This body joins inlet, outlet and two check valves to the bellows of a hot-acid pump. 300 a year. Lengths run rearward from the front plate's face.

- Plate: recess 100 x 3 mm; 6 mm dowel 35 mm below the axis.
- Ports: inlet sideways, outlet upward, both at 29 mm. Studs M27 x 2 end in 45° noses, 17 mm across at 44.5 mm from the axis. Their 36 mm collars stand 69 mm out and must be able to move 1 mm inward.
- Valve cases: 36 mm across, M33 x 1.5, entering 14 mm from the rear. The suction poppet seats here on a 45° cone round a 16 mm bore.
- Bellows: bore 88 mm; lip 124 mm across, from 47 to 52 mm. A 130.6 mm ring, bore 97 mm, presses it with 11 kN.
- Barrel: O-ring 135 to 140 mm across, on a face at 56 mm.
- Tie rods leave a 160 mm circle.
- 0.4 MPa, 10 to 100 °C; virgin fluoropolymer only.

Everything here is round about three directions, so the head is turned from PTFE billet, 144 mm across, and its ports and valve pockets are then milled.

The valves decide the layout. Each sits 21 mm out toward its port and 6 mm aside, away from the other. That puts them 38.2 mm apart, with 2.2 mm between the cases, and they reach 39.8 mm from the axis. At the same spacing but straight on the port lines they would reach 45 mm, outside the bellows' 44 mm radius.

An 84 mm boss carries the pockets up to the rear face and leaves 2 mm to the bellows. Round it, the lip has a 124.2 mm seat. The step under the ring is cut 0.5 mm deeper than the ring's face, so the load goes to the lip: 11,000 N / 4,687 mm² = 2.3 MPa.

The ports have 45° seats at the bottom of their threads. Their 38 mm spot faces lie 68 mm from the axis, which gives the collars 1 mm for retightening.

The model, in CadQuery:

```python
"""Pump head."""

import cadquery as cq

HEAD_D, HEAD_L = 144, 56
SPIGOT_D, SPIGOT_L, BOSS_D, BOSS_CHAMFER = 100, 3, 84, 0.8
DOWEL = (0, -35)
DOWEL_HOLE = (6.3, 8.2)
HEAD_OUTSIDE = [(SPIGOT_D - 0.2, -SPIGOT_L), (SPIGOT_D - 0.2, 0), (HEAD_D, 0), (HEAD_D, HEAD_L)]
BORE = 16
PORT_Z, PORT_SEAT, PORT_SPOT_D = 29, 69, 38
PORT_PITCH = 2
STUD_M = 27
CONE_SEAT = 21
TAKE_UP = 1  # under the collar, so that the port's cone can be retightened
STUD_TAP, STUD_DRILL, PASSAGE_END = 19, 22.5, 17
SUCTION, DISCHARGE = (-21, -6), (6, 21)
CASE_M = 33
CASE_PITCH = 1.5
POCKET_L = 14
POCKET_TAP = 11.5
SEAT_D = 18
VALVE_WAY_L = HEAD_L - PORT_Z + BORE / 4
BELLOWS_D = 124
LIP_T = 5
LIP_SEAT_D = BELLOWS_D + 0.2
RING_D = 131
RING_SINK = 4
SETTLE = 0.5  # barrel and ring stand off the head, so that the rods press on the bellows' lip
LIP_Z, RING_SEAT_Z = HEAD_L - RING_SINK - LIP_T, HEAD_L - RING_SINK - SETTLE
HEAD_RECESS = [(LIP_SEAT_D, LIP_Z), (LIP_SEAT_D, RING_SEAT_Z), (RING_D, RING_SEAT_Z), (RING_D, HEAD_L)]
PORTS = [
    cq.Plane((-PORT_SEAT, 0, PORT_Z), (0, 0, 1), (-1, 0, 0)),
    cq.Plane((0, PORT_SEAT, PORT_Z), (0, 0, 1), (0, 1, 0)),
]
PORT_MOUTH = [
    (BORE, -STUD_DRILL - (CONE_SEAT - BORE) / 2),
    (CONE_SEAT, -STUD_DRILL),
    (STUD_M - PORT_PITCH, -STUD_DRILL),
    (STUD_M - PORT_PITCH, -STUD_TAP),
    (STUD_M, -STUD_TAP),
    (STUD_M, -TAKE_UP),
    (PORT_SPOT_D, -TAKE_UP),
    (PORT_SPOT_D, HEAD_D / 2 - PORT_SEAT + 1),
]
POCKET = [
    (CASE_M - CASE_PITCH, -POCKET_L),
    (CASE_M - CASE_PITCH, -POCKET_TAP),
    (CASE_M, -POCKET_TAP),
    (CASE_M, 0),
]
SUCTION_MOUTH = [(BORE, -POCKET_L - (SEAT_D - BORE) / 2), (SEAT_D, -POCKET_L)] + POCKET
DISCHARGE_MOUTH = [(BORE, -POCKET_L)] + POCKET


def turned(outside, inside):
    """Revolves what lies between two outlines."""
    points = [(d / 2, z) for d, z in outside + inside[::-1]]
    return cq.Workplane("XZ").polyline(points).close().revolve(360, (0, 0), (0, 1))


def drilled(d, depth, mouth=None):
    """A blind hole toward -z, with the drill's point."""
    mouth = mouth or [(d, 0)]
    return turned([(0, -depth - 0.3 * d), (d, -depth)] + mouth, [(0, mouth[-1][1])])


boss = cq.Workplane("XY").circle(BOSS_D / 2).extrude(HEAD_L).faces(">Z").edges().chamfer(BOSS_CHAMFER)
head = turned(HEAD_OUTSIDE, [(0, -SPIGOT_L), (0, LIP_Z)] + HEAD_RECESS).union(boss)

dowel_hole = drilled(*DOWEL_HOLE).rotate((0, 0, 0), (1, 0, 0), 180)
head = head.cut(dowel_hole.translate((*DOWEL, -SPIGOT_L)))

port = drilled(BORE, PORT_SEAT - PASSAGE_END, PORT_MOUTH)
for plane in PORTS:
    head = head.cut(cq.Workplane(obj=port.val().moved(plane.location)))

for place, mouth in ((SUCTION, SUCTION_MOUTH), (DISCHARGE, DISCHARGE_MOUTH)):
    head = head.cut(drilled(BORE, VALVE_WAY_L, mouth).translate((*place, HEAD_L)))

result = head
```
